In the front of a robot's cast base is an access opening, 170 mm wide and 56 mm high, through which a fitter reaches the grease drain. This part closes it against stone dust and splashes, and carries no load. Round the opening is an upright milled face, 244 mm wide and 114 mm high. It has four M5 threads, 212 mm apart across and 76 mm apart in height; the opening's centre lies 10 mm below the centre of that pattern. Yearly need: 1,500.

Nothing pushes on this cover, so a flat sheet is enough. I use 2 mm DC01, laser-cut and painted; there is no bend and no tool to pay for.

The outline is 236 × 100 mm, centred on the threads. Because the opening sits 10 mm low, the overlap is smallest along the bottom: 50 − 38 = 12 mm. It is 32 mm at the top and 33 mm at each side. The cover also stays inside the milled face, so it lies flat all round. Dry, though, it doesn't keep out fine dust or water: between screws 212 mm apart, a 2 mm sheet can stand a few tenths of a millimetre off the face. The drawing therefore calls for an unbroken 3 mm bead of MS polymer sealant round the opening, inside the screws, each time the cover is fitted; along the bottom it runs down the middle of the 12 mm. Silicone would seal as well, but the screws are painted in place with the arm, and paint doesn't hold where silicone has been. To reach the drain, the fitter lifts the cover with a scraper, and cleans the old bead off both faces before laying a new one.

Four 5.5 mm holes take the M5 screws, 12 mm in from the edges. The corners have a 16 mm radius, which still leaves more than 7 mm of metal outside each hole and gives a hand no sharp point.

The model, in CadQuery:

```python
"""Base cover, laid flat: x runs up its height and y across its width, from the centre of the four threads, and z = 0 is the side on the milled face. BASE_COVER_AT is where that centre lies in the robot's base."""

import cadquery as cq

CLEARANCE = {3: 3.4, 4: 4.5, 5: 5.5, 6: 6.6, 8: 9, 10: 11, 12: 13.5, 20: 22}
BASE_FRONT = 218
THIN_SHEET = 2
BASE_COVER, BASE_COVER_AT = (100, 236, 16), cq.Plane((BASE_FRONT, 0, 100), xDir=(0, 0, 1), normal=(1, 0, 0))

length, width, radius = BASE_COVER
thickness = THIN_SHEET  # it can bow between the screws: the drawing calls for a 3 mm bead of MS polymer sealant round the opening, inside the screws, at each fitting

result = (
    cq.Workplane("XY")
    .box(length, width, thickness, centered=(True, True, False))
    .edges("|Z")
    .fillet(radius)
    .faces(">Z")
    .workplane(origin=(0, 0, thickness))
    .rect(76, 212, forConstruction=True)
    .vertices()
    .hole(CLEARANCE[5])
)
```
